An acrylic equipment box stands on a robot's deck and must be held down from inside, at each lower corner, yet come off for service.

Requirements for the corner piece:

- Datum: the axis of an M4 stud that rises 15 mm above the deck.
- The side wall's inner face is 14 mm from that axis; the end wall's inner face is 11 mm from it, at right angles.
- The piece is cemented to both walls and rests on the deck.
- A flanged lock nut, 10 mm across and 5.9 mm high, must engage fully.
- The same piece has to serve left and right corners.
- Load: about 12 N upward each, when the 5 kg robot is lifted by its box.
- Dry indoor use. Four a year.

Cement decides the material: the walls are acrylic, so the piece is acrylic too, and solvent makes one body of them.

The stud allows 15 − 5.9 = 9.1 mm under the nut. An 8 mm sheet fits that and gives tall edges to cement. The outline is 22 × 20 mm, so the joints measure 22 × 8 and 20 × 8 mm. At 12 N they see 12 / 336 = 0.04 MPa in shear. The nut also holds the piece 14 mm from the side wall: if that joint took all the bending alone, it would see 12 × 14 × 6 / (20 × 8²) = 0.8 MPa, still far below the 10 MPa or so that a sound solvent joint bears.

The block is flat and alike on both faces, and turning it over makes the opposite hand. Its free inner corner has a 6 mm radius.

The laser cuts the outline. The 4.5 mm hole is narrow for a beam through 8 mm of acrylic, so it is drilled afterwards and stays straight along the stud. Cutting leaves stress in the edges, and solvent would craze them, so the piece is annealed before it is cemented: about three hours at 80 °C, then slow cooling.

CAD program (OpenSCAD, mm):

```openscad
// Cleat. Cemented into a lower corner of the box, which it holds down; its hole lies on z.

$fn = 96;

ACRYLIC = 3;
THICK_ACRYLIC = 8;
CLEAR = 4.5;  // clearance hole, M4
DECK_W = 250;
BOX_W = DECK_W;
CLEAT_W = 22;
CLEAT_L = 20;
CLEAT_X = 108;
CLEAT_Y = 11;
CORNER_R = 6;
eps = 0.01;

module outline() {
    translate([BOX_W / 2 - ACRYLIC - CLEAT_X - CLEAT_W, -CLEAT_Y])
        hull() {
            square([CLEAT_W, CLEAT_L - CORNER_R]);
            translate([CORNER_R, 0])
                square([CLEAT_W - CORNER_R, CLEAT_L]);
            translate([CORNER_R, CLEAT_L - CORNER_R])
                circle(r = CORNER_R);
        }
}

module cleat() {
    difference() {
        linear_extrude(height = THICK_ACRYLIC, center = true)
            outline();
        cylinder(h = THICK_ACRYLIC + 2 * eps, d = CLEAR, center = true);
    }
}

cleat();
```
